This part closes a 32 g toy quadcopter from below and holds its battery, which users change by hand; 200,000 are needed a year. Measured from the floor midway between the feet (X to the nose, Z up), the frame above ends at Z 12.5, save for a foot under each arm that starts 35.7 mm out and must be cleared, with bosses for 1.4 mm screws at (22.4, 0) and (1.5, ±13.1), and four diagonal arms, each with a 4.4 mm wide groove that starts at a shoulder 32.5 mm out and is open down through the foot, and two catch sills that rise outward from Z 12.2, 40.4 to 41.7 mm out and 2.2 mm either side of its middle; a hard landing pulls each shoulder outward with about 16 N. The battery, 32 x 20 x 7.3 mm, enters from the tail until its rear is at X -15, pressed rearward with 2 N by a foam block 6 mm wide and 4 mm thick and thrown with 3.5 N more in a crash, and everything stays 2.5 mm off the floor.

The battery's catch and the arm catches must flex, so I mould the part in PP, with 0.85 mm walls and a straight pull.

Two slots free a tongue in the floor, 12 mm wide, 1.4 mm thick and 22.4 mm long. Its 2.2 mm tooth is square toward the battery and sloped behind, so the battery's nose pushes it down on the way in. A finger frees it with 2.5 N; a crash that lifts the battery may too. Rails 21 mm apart guide the battery and flare at the mouth. A pocket 5.4 mm wide pinches the foam.

Each arm cover has two keys that bear on the shoulder: 16 N on some 2.2 mm² is about 7 MPa. The keys run on as prongs whose barbs pass the groove's edge by 0.35 mm, at about 1.3 % strain. The barbs stand beyond the cover's end, so the mould needs no slide for them. The screw heads sit in wells under 1 mm flanges.

The part in CadQuery (millimetres):

```python
"""Lower body."""

import math
import cadquery as cq

ROTOR = 33  # each rotor axis from the centre, along X and along Y
SEAM = 12.5  # where frame and lower body meet, and where both moulds part
WALL, SLOT = 0.85, 1  # the shells, and the slots that free the latch
DRAFT, PIN_DRAFT = 2, 0.6
CANOPY = [
    (-25, 12.2, 13.8, 0.8),
    (-21, 13.0, 14.1, 0.8),
    (-16, 13.7, 15.2, 0.75),
    (-10, 14.5, 17.0, 0.75),
    (-4, 15.2, 18.5, 0.75),
    (3, 15.4, 19.2, 0.75),
    (10, 14.9, 19.1, 0.75),
    (16, 13.6, 18.4, 0.76),
    (21, 11.6, 17.0, 0.7),
    (26, 9.2, 15.3, 0.65),
    (32, 6.0, 13.6, 0.65),
]
KEEL, BILGE, FLANK_LEAN = 3.4, 0.62, 6  # the belly: its height, fullness, and the lean of its sides
CHIN_FROM, CHIN_RISE = 16, 0.04  # ahead of the bay the keel slopes up
BELLY = [(x, half, KEEL + CHIN_RISE * max(x - CHIN_FROM, 0), BILGE) for x, half, _, _ in CANOPY]
TAIL_X = CANOPY[0][0]
NOSE_ROUND = 6
CHEEK = [(-13, 12.4, 14.9, 0.8), (-10, 15.1, 16.5, 0.82), (-6, 16.0, 17.7, 0.84), (0, 16.2, 18.6, 0.84), (6, 16.0, 18.8, 0.84), (10, 15.3, 18.4, 0.82), (14, 12.6, 17.0, 0.8)]
JOWL = [(x, half, KEEL + 0.3, 0.8) for x, half, _, _ in CHEEK]  # the cheeks between the arms, carried on down the belly
COVER_ROWS = [(12, 4.2, 10.2, 0.3), (17, 3.7, 10.4, 0.3), (23, 3.1, 10.7, 0.3), (31, 3.05, 10.8, 0.3), (35.4, 3.35, 10.8, 0.3)]
SKIRT = 0.3  # lofts start this far beyond the seam and are cut off at it
CHANNEL_FROM = 14.5
CHANNEL_HALF = 1.2
COVER_HOLLOW, COVER_FLOOR = 1.9, 11.65
ROOT_TO = 22
SHOULDER = 32.5
GROOVE_HALF = 2.2
KEY_TO, KEY_HEIGHT, KEY_PLAY = 35.2, 1.6, 0.1  # two keys on each cover bear on that shoulder, so that the cover ties the arm in a landing
PRONG_THICK, PRONG_TO, BARB, BARB_LENGTH = 0.85, 41.6, 0.45, 1.1  # the keys run on as the prongs of a snap
PRY_AT, PRY_LENGTH, PRY_DEPTH = 23.5, 1.6, 0.6  # a notch in the seam for opening the cover
MOUTH = [(-15, 2.5), (-17.6, 6.9), (-20.6, 8.7), (-21, SEAM + 1)]  # the swept edge of the open tail: x, z
GILL_FIRST, GILL_PITCH, GILLS, GILL_WIDTH = 17.2, 2.15, 5, 1.2
GILL_TOP, GILL_DROP, GILL_DEPTH, GILL_LEAN = 8.9, 0.3, 1.9, 16  # they run out round the bilge
CELL_LENGTH = 32
CELL_REAR, CELL_Z = -15, KEEL + 1  # the bay reaches up to the seam, which leaves a tenth for swelling
CELL_FRONT = CELL_REAR + CELL_LENGTH
BAY_HALF, RIB, RAIL_FROM, RAIL_TO, RAIL_FLARE = 10.5, 0.7, -12, 15.3, 25  # the rails flare toward the mouth
PAD_WIDTH = 6
PAD_THICK = 4
PAD_SQUEEZE = 1.2
STOP_X, STOP_CHEEK, PAD_GRIP = CELL_FRONT + PAD_THICK - PAD_SQUEEZE, 1.5, 0.3  # its pocket pinches it from both sides
TONGUE_ROOT, TONGUE_TIP, TONGUE_HALF = 5, CELL_REAR - 2.4, 6  # the latch, a spring tongue in the floor
TONGUE_THICK, TONGUE_FROM = 1.4, 11  # it stands a little proud below, from well ahead of its root
TOOTH_HEIGHT, TOOTH_HALF, TOOTH_CREST = 2.2, 4, 0.4  # its tooth stands square behind the cell, and lets go when a finger presses it down with 2.5 N
CLEAR_D = 1.7
WELL_D = 3.1
FLANGE = 1.0
BODY_SCREWS = [(22.4, 0), *((1.5, side * 13.1) for side in (1, -1))]


def lean(height, angle):
    return height * math.tan(math.radians(angle))


def on_arm(shape):
    """Turned onto the front left arm: x along it, y toward the flank."""
    return shape.rotate((0, 0, 0), (0, 0, 1), 45)


def both_sides(shape):
    return shape.mirror("XZ", union=True)


def four(shape):
    """A feature of the front left quarter, and its mirror images in the other three."""
    return both_sides(shape).mirror("YZ", union=True)


def row_at(rows, x):
    """The sizes at x, on curves that pass through the rows and never overshoot them."""
    rates = [[(v - u) / (b[0] - a[0]) for u, v in zip(a, b)] for a, b in zip(rows, rows[1:])]
    slopes = [rates[0], *([2 * p * q / (p + q) if p * q > 0 else 0 for p, q in zip(a, b)] for a, b in zip(rates, rates[1:])), rates[-1]]
    k = min(max(sum(row[0] <= x for row in rows) - 1, 0), len(rows) - 2)
    h = rows[k + 1][0] - rows[k][0]
    t = (x - rows[k][0]) / h
    return [(1 + 2 * t) * (1 - t) ** 2 * a + t * (1 - t) ** 2 * h * p + t * t * (3 - 2 * t) * b + t * t * (t - 1) * h * q
            for a, b, p, q in zip(rows[k], rows[k + 1], slopes[k], slopes[k + 1])]


def tub(x, half, inset, full, base, crown):
    """A closed section with a flat bottom: a smooth cubic curve and the line across its top."""
    left = [(half, base), (half - inset * full, base + (crown - base) * full), (half - inset, crown), ((half - inset) * full, crown)]
    p = [cq.Vector(x, y, z) for y, z in left] + [cq.Vector(x, -y, z) for y, z in left[::-1]]
    points = [
        p[0],
        (p[1] * 3 + p[2] * 7 + p[3] * 2) * (1 / 12),
        (p[2] + p[3] * 4 + p[4]) * (1 / 6),
        (p[3] + p[4] * 4 + p[5]) * (1 / 6),
        (p[4] * 2 + p[5] * 7 + p[6] * 3) * (1 / 12),
        p[7],
    ]
    arch = cq.Edge.makeSpline(
        points,
        tangents=[(p[1] - p[0]) * 3, (p[7] - p[6]) * 3],
        parameters=[0.0, 1.0, 2.0, 3.0, 4.0, 5.0],
        scale=False,
    )
    return cq.Wire.assembleEdges([arch, cq.Edge.makeLine(p[7], p[0])])


def skin(rows, wall=0.0, end=0, blunt=0.35, count=30):
    """A smooth half body below the seam. end: the depth over which the front end is rounded, the blunter the smaller blunt is. With wall: the room inside it."""
    if wall:
        near = [(rows[max(k - 1, 0)], rows[min(k + 1, len(rows) - 1)]) for k in range(len(rows))]
        inward = [[wall * math.hypot(1, (b[i] - a[i]) / (b[0] - a[0])) for i in (1, 2)] for a, b in near]
        rows = [(x, half - across, crown + down, full) for (x, half, crown, full), (across, down) in zip(rows, inward)]
    x0, x1 = rows[0][0], rows[-1][0] - wall * bool(end)
    first, last = 60, 177 if end else 120  # sections crowd toward a rounded end
    turns = [-math.cos(math.radians(first + (last - first) * k / (count - 1))) for k in range(count)]
    low, high = turns[0], 1 if end else turns[-1]
    sections, base = [], SEAM + SKIRT
    for turn in turns:
        x, half, crown, full = row_at(rows, x0 + (x1 - x0) * (turn - low) / (high - low))
        depth, inside = end - wall, x1 - x
        if end and inside < depth:
            closing = math.sqrt(1 - (1 - inside / depth) ** 2)
            half, crown = half * closing, base + (crown - base) * closing ** blunt
        inset = min(lean(base - crown, FLANK_LEAN), half / 4)
        sections.append(tub(x, half, inset, full, base, crown))
    solid = cq.Workplane(obj=cq.Solid.makeLoft(sections))
    if wall:
        return solid
    return solid.cut(cq.Workplane("XY", origin=(0, 0, SEAM)).rect(200, 200).extrude(2))


def post(at, d, z0, z1, angle=PIN_DRAFT):
    """A round boss or core pin, d across at z0 and narrower toward z1 (wider, for a negative angle)."""
    height = abs(z1 - z0)
    return cq.Workplane(obj=cq.Solid.makeCone(d / 2, d / 2 - lean(height, angle), height, cq.Vector(*at, z0), cq.Vector(0, 0, z1 - z0)))


def grown(outline, out):
    """A counterclockwise outline with each side moved outward, its corners kept sharp."""
    normals = []
    for (x0, y0), (x1, y1) in zip(outline, outline[1:] + outline[:1]):
        length = math.hypot(x1 - x0, y1 - y0)
        normals.append(((y1 - y0) / length, (x0 - x1) / length))
    corners = []
    for (x, y), (a, b), (c, d) in zip(outline, normals[-1:] + normals[:-1], normals):
        k = out / (1 + a * c + b * d)
        corners.append((x + k * (a + c), y + k * (b + d)))
    return corners


def prism(outline, z0, z1, angle=PIN_DRAFT):
    """A rib or core blade with that outline at z0, narrower toward z1 (wider, for a negative angle)."""
    foot = cq.Workplane("XY", origin=(0, 0, z0)).polyline(outline).close()
    if angle > 0 and z1 > z0:
        return foot.extrude(z1 - z0, taper=angle)
    return foot.workplane(offset=z1 - z0).polyline(grown(outline, -lean(abs(z1 - z0), angle))).close().loft()


def wedge(x0, x1, y0, y1, z0, z1, angle=PIN_DRAFT):
    return prism([(x0, y0), (x1, y0), (x1, y1), (x0, y1)], z0, z1, angle)


def channel(start, end, half, z0, z1, radius):
    """A groove along the front left arm, half wide at the seam, from its open side at z0 down to its floor at z1."""
    more = lean(abs(SEAM - z0), PIN_DRAFT)
    way = wedge(start - more, end + more, -half - more, half + more, z0, z1)
    return on_arm(way.faces("<Z").edges("<Y or >Y").fillet(radius))


def lower_skin():
    """Belly, cheeks and arm covers as one solid, cut away at the tail but for the tongue's tip."""
    bends = cq.selectors.BoxSelector(
        (MOUTH[2][0] - 0.1, -1, MOUTH[1][1] - 0.1),
        (MOUTH[1][0] + 0.1, 1, MOUTH[2][1] + 0.1),
    )
    cut = (
        cq.Workplane("XZ", origin=(0, ROTOR, 0))
        .polyline([*MOUTH, (TAIL_X - 1, MOUTH[-1][1]), (TAIL_X - 1, MOUTH[0][1])])
        .close()
        .extrude(2 * ROTOR)
        .edges(bends)
        .fillet(2.5)
        .cut(wedge(TONGUE_TIP, TONGUE_ROOT, -TONGUE_HALF - SLOT / 2, TONGUE_HALF + SLOT / 2, CELL_Z, KEEL - 2, DRAFT))
    )
    return (
        skin(BELLY, end=NOSE_ROUND)
        .union(skin(JOWL, count=14))
        .union(wedge(TONGUE_TIP - 1, TONGUE_FROM, -TONGUE_HALF - SLOT / 2, TONGUE_HALF + SLOT / 2, KEEL + WALL / 2, CELL_Z - TONGUE_THICK, 15))
        .cut(cut)
        .union(four(on_arm(skin(COVER_ROWS, count=10))))
    )


def rail():
    """The bay's left wall, which flares out to the belly's side at the mouth."""
    x, y, back = MOUTH[-1][0], BAY_HALF + lean(RAIL_FROM - MOUTH[-1][0], RAIL_FLARE), BAY_HALF + RIB
    return prism([(RAIL_TO, BAY_HALF), (RAIL_TO, back), (RAIL_FROM + 0.2, back), (x + 0.3, y + RIB), (x, y), (RAIL_FROM, BAY_HALF)], SEAM, KEEL, -PIN_DRAFT)


def lower_room():
    """The cell's bay and the covers' hollows, round the floor, the rails, their webs to the front covers, the screw wells and the pad's pocket."""
    half = PAD_WIDTH / 2 - PAD_GRIP
    pocket = [(STOP_X + RIB, half + RIB), (STOP_X - STOP_CHEEK, half + RIB), (STOP_X - STOP_CHEEK, half), (STOP_X, half)]
    web = on_arm(wedge((BAY_HALF + RIB / 2) * math.sqrt(2), ROOT_TO, -RIB / 2, RIB / 2, COVER_FLOOR, KEEL, -PIN_DRAFT))
    room = (
        skin(BELLY, WALL, end=NOSE_ROUND)
        .union(skin(JOWL, WALL, count=14))
        .cut(wedge(TAIL_X - 1, CELL_FRONT + 0.5, -ROTOR, ROTOR, CELL_Z, KEEL))
        .union(four(channel(CHANNEL_FROM + 2, SHOULDER - 1, COVER_HOLLOW, SEAM + 0.5, COVER_FLOOR, 0.6)))
        .cut(both_sides(rail()))
        .cut(both_sides(web))
        .cut(prism([(x, -y) for x, y in pocket[::-1]] + pocket, SEAM, KEEL, -PIN_DRAFT))
    )
    for at in BODY_SCREWS:
        room = room.cut(post(at, WELL_D + 2 * WALL, SEAM + 1, KEEL, -PIN_DRAFT))
    return room


def lower_catches():
    """What stands up into the room: two keys with their prongs and barbs on each arm cover, and the latch's tooth."""
    face, top = GROOVE_HALF - KEY_PLAY, SEAM + KEY_HEIGHT
    barb = (
        cq.Workplane("YZ", origin=(PRONG_TO - BARB_LENGTH, 0, 0))
        .polyline([(face - 0.2, SEAM), (face + BARB, SEAM), (face + BARB, SEAM + 0.3), (face - 0.2, top)])
        .close()
        .extrude(BARB_LENGTH - 0.05)
    )
    prong = (
        wedge(SHOULDER + KEY_PLAY, KEY_TO, CHANNEL_HALF - KEY_PLAY, face, SEAM, top)
        .faces(">Z")
        .edges("<X")
        .chamfer(0.3)
        .union(wedge(KEY_TO - 1, PRONG_TO, face - PRONG_THICK, face, SEAM, top))
        .union(barb)
    )
    # square to the cell, and sloped behind for the cell's nose and the finger
    crest = CELL_Z + TOOTH_HEIGHT
    tooth = (
        cq.Workplane("XZ", origin=(0, TOOTH_HALF, 0))
        .polyline([(TONGUE_TIP, CELL_Z), (CELL_REAR, CELL_Z), (CELL_REAR, crest), (CELL_REAR - TOOTH_CREST, crest)])
        .close()
        .extrude(2 * TOOTH_HALF)
        .faces(">Z")
        .edges("|Y")
        .fillet(0.2)
    )
    return four(on_arm(both_sides(prong))).union(tooth)


def pry_notches():
    edge = row_at(COVER_ROWS, PRY_AT)[1]
    return four(on_arm(wedge(PRY_AT - PRY_LENGTH / 2, PRY_AT + PRY_LENGTH / 2, edge - PRY_DEPTH, edge + 1, SEAM - PRY_DEPTH, SEAM + 1, -DRAFT)))


def gills():
    """Five vents in the left side of the chin, lower toward the nose."""
    vents = []
    for k in range(GILLS):
        x, top, foot = GILL_FIRST + k * GILL_PITCH, GILL_TOP - k * GILL_DROP, KEEL - 1
        flank = row_at(BELLY, x)[1]
        back = cq.Plane(origin=(x, flank - GILL_DEPTH, top), xDir=(1, 0, 0), normal=(0, 1, -lean(1, GILL_LEAN)))
        vents.append(
            wedge(x - GILL_WIDTH / 2, x + GILL_WIDTH / 2, 0, flank + 1, top, foot, -1)
            .faces(">Z")
            .edges("<X or >X")
            .fillet(0.4)
            .intersect(cq.Workplane(back).rect(40, 40).extrude(20))
        )
    return vents


def lower_openings():
    """Screw wells with their holes, the slots beside the tongue, and the gills."""
    below = KEEL - 1
    wells = [post(at, WELL_D, SEAM - FLANGE, below, -PIN_DRAFT).union(post(at, CLEAR_D, SEAM, SEAM - FLANGE - 0.5, -PIN_DRAFT)) for at in BODY_SCREWS]
    slot = (
        wedge(TONGUE_TIP - 1, TONGUE_ROOT, TONGUE_HALF, TONGUE_HALF + SLOT, CELL_Z, below, -PIN_DRAFT)
        .faces(">X")
        .edges("<Y or >Y")
        .fillet(0.4)
    )
    return wells + [both_sides(slot)] + [both_sides(gill) for gill in gills()]


body = lower_skin().cut(lower_room()).union(lower_catches())
for opening in lower_openings() + [pry_notches()]:
    body = body.cut(opening)

result = body
```
